This is the platform of a small school-kit tank; everything above the side rails stands on it. Positions are from its centre, x to the rear, y across.

- Rails below: 1.85 mm pegs, 1.2 mm tall, at (±30, ±37.5); 2 mm screws pass down at (±35, ±37.5).
- Motor block on top: the same pegs at (32.5, ±15); 2 mm screws pass up at (32.5, ±5).
- Gun brackets on top: 2 mm tapping screws at (−17.5, ±20) reach 6 mm below the top face and must bite.
- A 69 × 33 mm battery box, 62 g loaded, is taped on top.
- Pupils add their own parts on a 5 mm hole pitch.
- Room: a gear turns behind x = 40 and pulleys turn outside y = ±46.
- The whole tank may weigh only 180 g.
- 50,000 a year.

The fixing points fall on two patterns. Some have x on whole 5 mm steps and y on half steps; the others are the reverse. Two 5 mm grids, one in the middle of the other, hit them all and leave the rest for pupils.

That makes 476 holes, which rules out drilling. Moulded in ABS, they come with the part, and a mould that simply opens is enough. At 75 × 90 × 2 mm the deck weighs about 11 g and stays clear of gear and pulleys.

Ordinary holes are 1.9 mm, so any of them takes a locating peg. The six through-screws get 2.2 mm. The two bracket screws need more than a 2 mm plate to bite in, so there the hole is 1.6 mm and a 4 mm boss hangs 4.2 mm below: 6.2 mm of plastic for 6 mm of screw. There are also four 6 × 10 mm windows.

CAD program (FreeCAD, mm):

```python
"""Deck."""

import math

import FreeCAD as App
import Part
from FreeCAD import Vector

PITCH = 5
PILOT = 1.6
CLEAR = 2.2  # for an M2 or 2 mm tapping screw
BOSS_D = 4  # round each tapping screw, so that it bites on two diameters
DOWEL_HOLE = 1.9
DRAFT = 1
ROOT_R = 0.5
RAIL_W = 10
RAIL_Y = 42.5
DECK_L, DECK_W, DECK_T, DECK_CORNER = 75, 90, 2, 1.5
DECK_HOLE = DOWEL_HOLE
DECK_SCREW_X, DECK_SCREW_Y = 35, RAIL_Y - RAIL_W / 2
DECK_BOSS_H = 4.2  # under each bracket screw
WINDOW_L, WINDOW_W, WINDOW_CORNER, WINDOW_X, WINDOW_Y = 6, 10, 0.7, 30, 25
BLOCK_X = 32.5
BLOCK_SCREW_Y = PITCH  # two screws come up through the deck
BRACKET_GAP = 10
PIVOT_X, PIVOT_H = -17.5, 3 * PITCH
FOOT_SCREW_Y = BRACKET_GAP / 2 + PIVOT_H


def deck_holes():
    """x, y and diameter of each hole: two square grids, one in the middle of the other."""
    holes = []
    for less in (0, 1):
        nx, ny = DECK_L // PITCH - less, DECK_W // PITCH - less
        for x, y in (((i - (nx - 1) / 2) * PITCH, (j - (ny - 1) / 2) * PITCH) for i in range(nx) for j in range(ny)):
            if abs(abs(x) - WINDOW_X) <= WINDOW_L / 2 and abs(abs(y) - WINDOW_Y) <= WINDOW_W / 2:
                continue
            if (abs(x), abs(y)) == (DECK_SCREW_X, DECK_SCREW_Y) or (x, abs(y)) == (BLOCK_X, BLOCK_SCREW_Y):
                holes.append((x, y, CLEAR))
            else:
                holes.append((x, y, PILOT if (x, abs(y)) == (PIVOT_X, FOOT_SCREW_Y) else DECK_HOLE))
    return holes


def rounded_rectangle(length, width, radius, centre):
    """Closed wire, parallel to XY."""
    arcs = []
    for i, (sx, sy) in enumerate(((1, 1), (-1, 1), (-1, -1), (1, -1))):
        corner = centre + Vector(sx * (length / 2 - radius), sy * (width / 2 - radius), 0)
        arcs.append(Part.makeCircle(radius, corner, Vector(0, 0, 1), 90 * i, 90 * (i + 1)))
    edges = []
    for i, arc in enumerate(arcs):
        edges.append(Part.makeLine(arcs[i - 1].Vertexes[-1].Point, arc.Vertexes[0].Point))
        edges.append(arc)
    return Part.Wire(edges)


inset = DECK_T * math.tan(math.radians(DRAFT))
deck = Part.makeLoft(
    [
        rounded_rectangle(DECK_L, DECK_W, DECK_CORNER, Vector(0, 0, 0)),
        rounded_rectangle(DECK_L - 2 * inset, DECK_W - 2 * inset, DECK_CORNER - inset, Vector(0, 0, DECK_T)),
    ],
    True,
    True,
)

windows = []
for x in (-WINDOW_X, WINDOW_X):
    for y in (-WINDOW_Y, WINDOW_Y):
        outline = rounded_rectangle(WINDOW_L, WINDOW_W, WINDOW_CORNER, Vector(x, y, 0))
        windows.append(Part.Face(outline).extrude(Vector(0, 0, DECK_T)))
deck = deck.cut(windows)

boss_tip_r = BOSS_D / 2 - DECK_BOSS_H * math.tan(math.radians(DRAFT / 2))
bosses = [
    Part.makeCone(boss_tip_r, BOSS_D / 2, DECK_BOSS_H, Vector(x, y, -DECK_BOSS_H))
    for x, y, d in deck_holes()
    if d == PILOT
]
deck = deck.fuse(bosses).removeSplitter()
roots = [
    e
    for e in deck.Edges
    if isinstance(e.Curve, Part.Circle)
    and abs(e.Curve.Radius - BOSS_D / 2) < 1e-4
    and abs(e.Curve.Center.z) < 1e-4
]
deck = deck.makeFillet(ROOT_R, roots)

deck = deck.cut(
    [Part.makeCylinder(d / 2, DECK_T + DECK_BOSS_H + 2, Vector(x, y, -DECK_BOSS_H - 1)) for x, y, d in deck_holes()]
)

result = deck
Part.show(result)
```
